Inside an electric cylinder, a ball nut has to push and pull a hollow rod without turning. This part joins them. Datum: the nut's flange face, z up the rod.

- Nut: body 36 mm in diameter, 32 mm long; 58 mm flange with six M6 screws on a 47 mm circle, at 45°, 90° and 135° each side of the key's plane.
- Rod: male M32 × 1.5 end, 20 mm long up to a 35 mm shoulder.
- Barrel: 63 mm bore, with a keyway 12.4 mm wide that reaches 34.8 mm from the axis.
- Guide tape 9.7 × 1.5 mm; acetal key 12 × 32 × 7 mm with round ends.
- Magnet ring 50 × 61 × 5 mm at the upper end.
- A stop ring, 38 to 48.7 mm in diameter, strikes the upper face at z = 64.5.

Loads: 7.5 kN either way, 7.2 N·m, and 20 kN on the stop in a crash. At assembly a fitting is tightened into the rod's far end with 50 N·m, and only the key keeps the rod from turning. 360 a year.

It is a round part with one pocket: turned from 6061, then milled and tapped. Aluminium keeps the moving mass down, and the stresses are low.

The body is 62.4 mm in diameter and 64.5 mm long. A groove of 59.8 mm takes the guide tape, which stands at 62.8 mm and so touches the bore before the metal does.

From below, a 36 mm bore locates the nut, with six M6 threads 12 mm deep. Each screw bears 1.25 kN at peak. The top 20 mm is threaded M32 × 1.5 for the rod.

The key's pocket has its floor 27 mm from the axis, so the key reaches 34 mm and engages the keyway by 2.5 mm. At peak torque it bears about 220 N. The 50 N·m at assembly puts 1.5 kN on it, or about 30 MPa on the 20 mm of straight flank; acetal yields at about 65 MPa, so it holds.

The upper end steps down to 49.9 mm for the magnet, which sits 0.5 mm below the end face. The stop therefore strikes aluminium, at 27 MPa, and not the magnet.

CAD program (OpenSCAD, mm):

```openscad
// Piston.

$fn = 96;

PITCH = 1;  // M6
LEAD_IN = 0.5;
PLAY = 0.06;  // the key's pocket is so much longer and wider than the key
YOKE_H = 36;
BARREL_L = 292;
COVER_T = 10;
HOUSING_H = 46;
SEAT_H = 24;
SEAT_SPIGOT = 9;
LOW_BUMPER = [23, 36, 20];  // the stop below the nut: bore, seat and length, then how deep it is sunk
LOW_BUMPER_SUNK = 2;
HIGH_BUMPER = [38, 49, 20];  // the same for the stop ring that strikes the upper face
HIGH_BUMPER_SUNK = 2;
CAP_SPIGOT = 12.5;
NUT_D = 36;
NUT_FLANGE_T = 10;
NUT_PCD = 47;
NUT_TAP = 12;
NUT_BOLTS = [for (side = [90, 270], turn = [-45, 0, 45]) side + turn];
PISTON_D = 62.4;
STRIP_ROOT = 59.8;
STRIP_Z = 4;
STRIP_W = 10;
MAGNET_D = 50;
MAGNET_H = 5;
KEY = [12, 32, 7];
KEY_FLOOR = 27;
KEY_Z = 36;
ROD_THREAD = [32, 1.5, 20];
WORK_STROKE = 150;
OVERTRAVEL = 5;
STROKE = WORK_STROKE + 2 * OVERTRAVEL;
COVER_Z = YOKE_H;
HOUSING_Z = COVER_Z + COVER_T;
SEAT_Z = HOUSING_Z + HOUSING_H;
BARREL_Z = SEAT_Z + SEAT_H;
CAP_Z = BARREL_Z + BARREL_L;
LOW_BUMPER_Z = BARREL_Z + SEAT_SPIGOT - LOW_BUMPER_SUNK;
BUSH_Z = CAP_Z - CAP_SPIGOT + HIGH_BUMPER_SUNK;
NUT_Z = LOW_BUMPER_Z + LOW_BUMPER[2];
PISTON_Z = NUT_Z + NUT_FLANGE_T;
PISTON_L = BUSH_Z - HIGH_BUMPER[2] - STROKE - PISTON_Z;

eps = 0.01;

// Blind tapped hole, upwards from z = 0; the drill goes three pitches deeper.
module tapped(size, pitch, depth) {
    translate([0, 0, -eps]) {
        cylinder(d = size, h = depth + eps);
        cylinder(d = size - pitch, h = depth + 3 * pitch + eps);
    }
}

// Round-ended pocket, long in z, cut from x = 0 outwards.
module key_pocket(length, width, depth) {
    hull()
        for (side = [-1, 1])
            translate([0, 0, side * (length - width) / 2])
                rotate([0, 90, 0])
                    cylinder(d = width, h = depth);
}

SHOULDER_Z = PISTON_L - MAGNET_H - 0.5;
MAGNET_SEAT_R = (MAGNET_D - 0.1) / 2;

PISTON_OUTSIDE = [
    [PISTON_D / 2 - LEAD_IN, 0],
    [PISTON_D / 2, LEAD_IN],
    [PISTON_D / 2, STRIP_Z],
    [STRIP_ROOT / 2, STRIP_Z],
    [STRIP_ROOT / 2, STRIP_Z + STRIP_W],
    [PISTON_D / 2, STRIP_Z + STRIP_W],
    [PISTON_D / 2, SHOULDER_Z - LEAD_IN],
    [PISTON_D / 2 - LEAD_IN, SHOULDER_Z],
    [MAGNET_SEAT_R, SHOULDER_Z],
    [MAGNET_SEAT_R, PISTON_L - LEAD_IN],
    [MAGNET_SEAT_R - LEAD_IN, PISTON_L]
];
PISTON_INSIDE = [  // runs down the axis
    [ROD_THREAD[0] / 2, PISTON_L],
    [ROD_THREAD[0] / 2, PISTON_L - ROD_THREAD[2]],
    [NUT_D / 2, PISTON_L - ROD_THREAD[2]],
    [NUT_D / 2, LEAD_IN],
    [NUT_D / 2 + LEAD_IN, 0]
];

module piston() {
    difference() {
        rotate_extrude()
            polygon(concat(PISTON_OUTSIDE, PISTON_INSIDE));
        for (a = NUT_BOLTS)
            rotate([0, 0, a])
                translate([NUT_PCD / 2, 0, 0])
                    tapped(6, PITCH, NUT_TAP);
        translate([KEY_FLOOR, 0, KEY_Z])
            key_pocket(KEY[1] + PLAY, KEY[0] + PLAY, KEY[2]);
    }
}

piston();
```
